- Clamps the foot of a thin return spring to the jaw of a hand punch.
- Spring foot: 0.3 mm strip, 6 mm wide, with a 2.7 mm hole. It lies flat from 3 mm ahead of the screw's axis to 2.2 mm behind it, then curls upward.
- Jaw below: 5.1 mm thick, tapped M2.5 right through; nothing may stick out underneath.
- The spring's tip is pushed down with up to 4.5 N, 16 mm ahead of the axis, so the foot tries to lift at the back.
- Access is from the side, between the jaws, with an offset screwdriver.
- The spring is a wearing piece, so this fastening must come undone.
- Damp surroundings. 4,000 a year.

The spring levers over its toe, so the screw feels about 4.5 × 13 / 3 ≈ 20 N, which is little for M2.5. The space around the head matters more. The strip starts to curl 2.2 mm behind the axis, so I make the head 4.2 mm across and it bears only on the flat.

The shank is 4.5 mm long. After the 0.3 mm strip it reaches 4.2 mm into the 5.1 mm jaw and stays inside. One millimetre under the head is relieved, so the head can pull down fully, and 3.5 mm of thread remains, or 1.4 diameters.

The domed head is 2.2 mm high, which leaves 1.3 mm of metal under a slot 0.9 mm deep and 0.6 mm wide. It is turned from 303 stainless, for easy cutting and damp use, with a chamfered tip to start the thread.

CAD program (FreeCAD, mm):

```python
"""Spring screw."""

import math

import FreeCAD as App
import Part
from FreeCAD import Vector

SPRING_HEAD = (4.2, 0.7, 2.2)
DRIVE_W = 0.6
DRIVE_DEPTH = 0.9
SPRING_THREAD, SPRING_PITCH, SPRING_SCREW_L = 2.5, 0.45, 4.5  # ISO metric M2.5
NECK = 1                                                      # thread relief


def relief_d(d, pitch):
    return d - 1.4 * pitch


def threaded(d, pitch, tip, shoulder):
    """Corners of a thread with its chamfered tip and its relief."""
    r, root = d / 2, relief_d(d, pitch) / 2
    return [(root, tip), (r, tip + r - root), (r, shoulder - NECK), (root, shoulder - NECK), (root, shoulder)]


shank = threaded(SPRING_THREAD, SPRING_PITCH, -SPRING_SCREW_L, 0)

d, rim, top = SPRING_HEAD
dome_r = ((d / 2) ** 2 + (top - rim) ** 2) / (2 * (top - rim))
dome_mid = (d / 4, top - dome_r + math.sqrt(dome_r**2 - (d / 4) ** 2))

corners = [(0, top), (0, shank[0][1]), *shank, (d / 2, 0), (d / 2, rim)]
points = [Vector(x, 0, z) for x, z in corners]
dome = Part.Arc(points[-1], Vector(dome_mid[0], 0, dome_mid[1]), points[0]).toShape()
profile = Part.Face(Part.Wire(Part.makePolygon(points).Edges + [dome]))
screw = profile.revolve(Vector(0, 0, 0), Vector(0, 0, 1), 360)

slot = Part.makeBox(2 * d, DRIVE_W, 2 * DRIVE_DEPTH, Vector(-d, -DRIVE_W / 2, top - DRIVE_DEPTH))

result = screw.cut(slot)
Part.show(result)
```
